In a pair of jeweller's pliers, each jaw swings through 17.5° on a screw held in a sheet-metal fork; at two per tool that makes 40,000 a year. Along the axis from the first cheek's outer face, the first cheek fills 0 to 1.2 mm with a 5.5 mm hole, and the jaw, 6 mm thick with a 5.5 mm bore, sits in the gap up to 7.4 mm. The second cheek fills 7.4 to 8.6 mm with a 4.1 mm hole, and a standard M4 nut 3.2 mm thick goes outside it. The jaw loads the screw with up to 1,570 N sideways. Tightening must not pinch the jaw, and the nut must not work loose. The work plane passes 6.4 mm from the axis, and nothing may cross it.

The jaw turns on a plain 5.4 mm shank, 7.4 mm long, which ends at the second cheek's inner face. The nut therefore clamps only that cheek against the shoulder, and the gap for the jaw stays fixed however hard it is tightened.

Half the load, 785 N, passes into the second cheek. A thread would bear on it only with its crests, so a plain 4 mm spigot sits there, 1.1 mm long: 785 / 4.4 = 180 MPa. The thread's relief, 3.1 mm in diameter, starts 0.1 mm short of the cheek's outer face and lies mostly inside the nut.

C10C is soft enough for cold heading and thread rolling, and for peening the end over the nut into a 5.2 mm disc, which locks it. The price is that the joint can't simply be unscrewed.

The domed head is 7.2 mm across, so it stays 2.8 mm short of the work plane. It has a 1 mm screwdriver slot and is nickel plated.

CAD program (CadQuery, mm):

```python
"""Pivot screw. As set. The origin is on the axis, midway between the cheeks, and the head is toward +Z. The jaw turns on the shank; the nut clamps one cheek against its shoulder, and the end is peened over the nut."""

import math

import cadquery as cq

PLAY = 0.1
SHEET = 1.2
FORK = 6.2                           # width between the cheeks
CHEEK = FORK / 2 + SHEET             # outer face of a cheek
SCREW_D, THREAD_PITCH = 4, 0.7       # M4
SHANK_HOLE = 5.5                     # in the jaw, and in the cheek under the screw's head
SHANK_D = SHANK_HOLE - PLAY
SPIGOT, UNDERCUT_D = SHEET - PLAY, 3.1   # plain seat in the cheek under the nut, and the thread's relief beyond it
NUT_H = 3.2
HEAD_D, HEAD_H, HEAD_DOME, HEAD_EDGE, DRIVE_W, DRIVE_DEPTH = 7.2, 2.4, 0.9, 0.3, 1, 1.5
PEEN_D, PEEN_H, DIMPLE_D, DIMPLE_H = 5.2, 0.6, 1.8, 0.4


def domed_head(d, height, dome):
    """A round head that stands on the outside of a cheek."""
    top = CHEEK + height
    radius = ((d / 2) ** 2 + dome ** 2) / (2 * dome)
    return (
        cq.Workplane("XZ")
        .moveTo(0, top)
        .lineTo(0, CHEEK)
        .lineTo(d / 2, CHEEK)
        .lineTo(d / 2, top - dome)
        .threePointArc((d / 4, top - radius + math.sqrt(radius ** 2 - (d / 4) ** 2)), (0, top))
        .close()
        .revolve(360, (0, 0), (0, 1))
        .edges(cq.selectors.NearestToPointSelector((0, 0, top - dome)))
        .fillet(HEAD_EDGE)
    )


drive = cq.Workplane("XY", origin=(0, 0, CHEEK + HEAD_H)).box(2 * HEAD_D, DRIVE_W, 2 * DRIVE_DEPTH)
shank = cq.Workplane("XY", origin=(0, 0, CHEEK)).circle(SHANK_D / 2).extrude(-(SHEET + FORK))
thread = cq.Workplane("XY", origin=(0, 0, CHEEK)).circle(SCREW_D / 2).extrude(-(2 * CHEEK + NUT_H))
undercut = (
    cq.Workplane("XY", origin=(0, 0, -FORK / 2 - SPIGOT))
    .circle(SCREW_D / 2)
    .circle(UNDERCUT_D / 2)
    .extrude(-THREAD_PITCH)
)
peen = cq.Workplane("XY", origin=(0, 0, -CHEEK - NUT_H)).circle(PEEN_D / 2).extrude(-PEEN_H)
dimple = cq.Workplane(
    obj=cq.Solid.makeCone(DIMPLE_D / 2, 0, DIMPLE_H, pnt=cq.Vector(0, 0, -CHEEK - NUT_H - PEEN_H))
)

result = (
    domed_head(HEAD_D, HEAD_H, HEAD_DOME)
    .cut(drive)
    .union(shank)
    .union(thread)
    .cut(undercut)
    .union(peen)
    .edges("<Z")
    .fillet(HEAD_EDGE)
    .cut(dimple)
)
```
